When our 100 g toy quadcopter drifts into a flat wall, something must touch before the blades do. Design the guard for one rotor; it has to cover every wall direction within 45° of the arm's line, and hold the wall at least 10 mm off the blades.

Datum: rotor axis, at the pod's top face, mm. The propeller's radius is 57, its blades sweep from 7 to 17 above the datum, and its hub starts at 4.4. The propeller lifts off once the screw across its hub is out. Stay 3 clear of the blades. The pod offers a round tower, 6.4 across and 3.4 high, on the axis, and a boss 8 outboard, level with the datum, for a 1.7 x 6 screw with a 3.2 head. Outboard, the pod's top slopes down from 5.5 off the axis, and the pod ends at 13. At 45° to the arm nothing may reach beyond 87 from the axis.

A 1 m fall can put 1 J into one guard. Owners change it with a screwdriver. 200,000 a year.

Polypropylene suits a part that must bend and spring back, and it moulds easily in thin rods. But these rods hold only about 1,900 mm³. Bent to 30 MPa over their whole length, at a modulus of 1,400 MPa, they store 1,900 x 30² / (8 x 1,400) = 150 mJ. So the guard springs back from a bump, but not from 1 J: the rest bends it for good, or goes on into the blades and the pod. The 1 J fall must still be tested.

An arc centred on the rotor would need a larger radius for the same cover. This one has a radius of 60 mm about a point 11 mm outboard, and runs 57° each way. A wall meets it 12 mm before the blades at 45°, and 15 mm before them straight ahead. The rod tapers from 3.2 mm in the middle to 2.2 mm at the ends, which curl into balled hooks so that no sharp end faces out. The hooks still clear the blades by nearly 5 mm.

Three spokes, 2.8 mm tapering to 2.0 mm, run low under the blades and climb outside their tips. A 1.6 mm web joins their roots.

With the propeller off, the collar, bored 6.55 mm, slips over the tower; it takes side load. The screw, its head sunk in a lug, stops lifting and turning.

The part in CadQuery (millimetres):

```python
"""Guard. The origin lies on the rotor's axis, 8.6 below the brief's datum; x points outboard."""

import math
import cadquery as cq

DRAFT = 1.0
POD_HEIGHT = 8.6
TOWER_D = 6.4
CLEARANCE = 2.0
HEAD_ROOM = 3.7
GUARD_CENTRE, GUARD_R, GUARD_Z, GUARD_HALF_ANGLE = 11, 60, 25, 57
GUARD_ROD, GUARD_ROD_END, HOOK_R, HOOK_ANGLE, HOOK_BALL = 3.2, 2.2, 3.2, 85, 2.9
SPOKE_ANGLE, SPOKE_ROOT, SPOKE_END = 34.5, 2.8, 2.0
COLLAR_D, COLLAR_HEIGHT = 10, 3.1
SADDLE_R, SADDLE_ANGLE, SADDLE_THICK = 12.5, 48, 1.6  # the web between the spokes' roots
COLLAR_MID = POD_HEIGHT + COLLAR_HEIGHT / 2
SPOKE_LINE = [(0, COLLAR_MID, 0), (5, COLLAR_MID, 14), (19, 7, 40), (51.8, 7, 12), (56.7, GUARD_Z, 2.2), (75, GUARD_Z, 0)]  # from the arc's centre, height, bend
GUARD_SCREW, GUARD_LUG_D, GUARD_SEAT = 8, 6, POD_HEIGHT + 1.2


def polar(r, angle):
    return r * math.cos(math.radians(angle)), r * math.sin(math.radians(angle))


def pin(d, start, end, draft=DRAFT):
    """A pin or hole along z: d across at start, and narrower by its draft toward end."""
    height = abs(end - start)
    base = cq.Vector(0, 0, min(start, end))
    if draft == 0:
        return cq.Solid.makeCylinder(d / 2, height, base)
    small = d / 2 - height * math.tan(math.radians(draft))
    low, high = (d / 2, small) if start < end else (small, d / 2)
    return cq.Solid.makeCone(low, high, height, base)


def lead_in(d, mouth, way, size=0.3):
    """The chamfer at the mouth of a hole that runs up (way 1) or down (way -1)."""
    return pin(d + 2 * size + 0.2, mouth - way * 0.1, mouth + way * (size + 0.1), 45)


def outline(corners):
    """A flat face from corners (x, y) or (x, y, radius)."""
    face = cq.Face.makeFromWires(cq.Wire.makePolygon([cq.Vector(c[0], c[1], 0) for c in corners], close=True))
    for x, y, radius in (c for c in corners if len(c) > 2 and c[2]):
        corner = min(face.Vertices(), key=lambda v: math.hypot(v.X - x, v.Y - y))
        face = face.fillet2D(radius, [corner])
    return face


def rod(path, stations, diameter):
    """A round rod along a path; diameter is a function of the share of its length."""
    sections = []
    for at in stations:
        along = path.tangentAt(at)
        plane = cq.Plane(path.positionAt(at), along.cross(cq.Vector(0, 0, 1).cross(along)), along)
        circle = cq.Wire.makeCircle(diameter(at) / 2, cq.Vector(0, 0, 0), cq.Vector(0, 0, 1))
        sections.append(circle.moved(cq.Location(plane)))
    return cq.Solid.makeLoft(sections)


def spoke_profile():
    """The face under the spokes' line, about the arc's centre."""
    return outline([(0, 0), (SPOKE_LINE[-1][0], 0), *SPOKE_LINE[::-1]])


def spoke(angle):
    """A spoke runs straight out from the shaft, and climbs to the arc."""
    line = cq.Wire.assembleEdges([e for e in spoke_profile().Edges() if min(v.Y for v in e.Vertices()) > 1])
    along, beside = polar(GUARD_CENTRE, angle)
    stations = sorted(
        (p for p in (line.positionAt(k / 90) for k in range(91)) if abs(beside) + 2 < p.x < GUARD_R - 0.7),
        key=lambda p: p.x,
    )
    points = [(COLLAR_D / 2 - 1.2, COLLAR_MID), (COLLAR_D / 2 + 2.5, COLLAR_MID - 0.01)]
    points += [(along + math.sqrt(p.x**2 - beside**2), p.y) for p in stations]
    points += [(along + math.sqrt(GUARD_R**2 - beside**2), GUARD_Z)]
    return rod(
        cq.Edge.makeSpline([cq.Vector(*polar(r, angle), z) for r, z in points]),
        [1 - (1 - k / 39) * (1 - k / 60) for k in range(40)],
        lambda at: SPOKE_ROOT + (SPOKE_END - SPOKE_ROOT) * at,
    )


def on_arc(angle, radius=GUARD_R):
    return cq.Vector(GUARD_CENTRE, 0, GUARD_Z) + cq.Vector(*polar(radius, angle), 0)


def hook(side):
    """The start, middle and end of the hook at one end of the arc."""
    centre = on_arc(side * GUARD_HALF_ANGLE, GUARD_R - HOOK_R)
    return [centre + cq.Vector(*polar(HOOK_R, side * (GUARD_HALF_ANGLE + HOOK_ANGLE * k / 2)), 0) for k in range(3)]


top = POD_HEIGHT + COLLAR_HEIGHT

arc = cq.Edge.makeThreePointArc(*[on_arc(k * GUARD_HALF_ANGLE) for k in (-1, 0, 1)])
guard = cq.Workplane(
    obj=rod(arc, [k / 12 for k in range(13)], lambda at: GUARD_ROD_END + (GUARD_ROD - GUARD_ROD_END) * 4 * at * (1 - at))
)

for side in (1, -1):
    path = cq.Edge.makeThreePointArc(*hook(side))
    start = cq.Plane(path.positionAt(0), (0, 0, 1), path.tangentAt(0))
    end = cq.Plane(path.positionAt(1), path.tangentAt(1), (0, 0, 1))
    guard = guard.union(cq.Workplane(start).circle(GUARD_ROD_END / 2).sweep(path))
    guard = guard.union(cq.Workplane(end).sphere(HOOK_BALL / 2))

for k in (-1, 0, 1):
    guard = guard.union(cq.Workplane(obj=spoke(k * SPOKE_ANGLE)))

fan = [
    (0, 0),
    (*polar(SADDLE_R, -SADDLE_ANGLE), 1.5),
    (*polar(SADDLE_R + 1, -SADDLE_ANGLE / 3), 8),
    (*polar(SADDLE_R + 1, SADDLE_ANGLE / 3), 8),
    (*polar(SADDLE_R, SADDLE_ANGLE), 1.5),
]
saddle = cq.Solid.extrudeLinear(outline(fan), cq.Vector(0, 0, SADDLE_THICK))
guard = guard.union(cq.Workplane(obj=saddle).translate((0, 0, COLLAR_MID - SADDLE_THICK / 2 - 0.2)))

for x, d in ((0, COLLAR_D), (GUARD_SCREW, GUARD_LUG_D)):
    guard = guard.union(
        cq.Workplane("XY", origin=(x, 0, POD_HEIGHT))
        .circle(d / 2)
        .extrude(COLLAR_HEIGHT)
        .faces("<Z").edges().fillet(0.3)
        .faces(">Z").edges().fillet(0.5)
    )

screw = cq.Location(cq.Vector(GUARD_SCREW, 0, 0))
guard = (
    guard.cut(cq.Workplane(obj=pin(TOWER_D + 0.15, POD_HEIGHT, top)))
    .cut(cq.Workplane(obj=lead_in(TOWER_D + 0.15, POD_HEIGHT, 1)))
    .cut(cq.Workplane(obj=pin(HEAD_ROOM, GUARD_SEAT, top, -DRAFT).moved(screw)))
    .cut(cq.Workplane(obj=pin(CLEARANCE, POD_HEIGHT, top, 0).moved(screw)))
)

result = guard
```
